In a forward topple from standing, this bumper cushions the lower front of a 2.9 kg robot on a hard floor. It stands upright against the rims of two 6 mm decks of 81.5 mm radius, whose undersides are at heights 0 and 45.6 mm, and it is held by a cable tie round it and a front post at height 28; the post's axis is 12.1 mm behind the rims, and a 16.5 mm rubber sleeve covers it between the decks and above the upper one. Heights from −9 to 108 mm are free. Make one a year, easily replaced when it is torn.

A torn bumper should cost minutes, so I cut this one from stock EPDM hose, 25 mm outside and 17 mm inside. The 4 mm wall is what cushions the blow, and it stands 4 mm proud of the deck rims.

The back is cut away 2.4 mm behind the hose's centre. That leaves an opening 16.3 mm wide, whose lips sit against the post's sleeve, so the tie can draw the hose back without it twisting.

It is 55 mm long, enough to reach both rims. Each deck needs a notch. The upper one is 7 mm high for a 6 mm deck; the lower one is open at the bottom end. The notches stop 0.3 mm short of the bore's front, so the rims press slightly into the rubber and the hose can't rattle. The 3.6 mm of hose left above the upper notch hooks over that deck and keeps the bumper from sliding down.

The model, in build123d:

```python
"""Lower front bumper, upright, with +x forward.

z = 0 is its lower end, 0.7 mm above the lower deck's underside; x = 0 is the hose's centre, 8.5 mm behind the deck rims.
"""

from build123d import *

WASHERS = {3: (3.2, 7, 0.5), 4: (4.3, 9, 0.8), 5: (5.3, 10, 1)}
W3, W4 = (WASHERS[d][2] for d in (3, 4))
BASE = (Align.CENTER, Align.CENTER, Align.MIN)
TYRE_D = 127
AXLE_Z = TYRE_D / 2
DECK_T = 6
PLATE_TOP = 32.8
BLOCK_TOP = PLATE_TOP - DECK_T
LOWER_POST_L = 38
LOWER_Z = AXLE_Z + BLOCK_TOP
LOWER_TOP = LOWER_Z + DECK_T
MIDDLE_Z = LOWER_TOP + LOWER_POST_L + 2 * W4
HOSE_D, HOSE_BORE = 25, 17
SHELL_BACK = 2.4
LOWER_SHELL_Z = 91
LOWER_SHELL_L = 55
NOTCH_PLAY = 0.5
LOWER_NOTCHES = [(z - LOWER_SHELL_Z - NOTCH_PLAY, z - LOWER_SHELL_Z + DECK_T + NOTCH_PLAY) for z in (LOWER_Z, MIDDLE_Z)]
LOWER_NOTCH_FLOOR = HOSE_BORE / 2 - 0.3
length = LOWER_SHELL_L
notches = LOWER_NOTCHES
floor = LOWER_NOTCH_FLOOR

with BuildPart() as shell:
    Cylinder(HOSE_D / 2, length, align=BASE)
    Hole(HOSE_BORE / 2)
    for x, (low, high) in [(-SHELL_BACK, (0, length)), *[(floor, notch) for notch in notches]]:
        with Locations((x, 0, low)):
            Box(HOSE_D, HOSE_D + 2, high - low, align=(Align.MAX, Align.CENTER, Align.MIN), mode=Mode.SUBTRACT)

result = shell.part
```
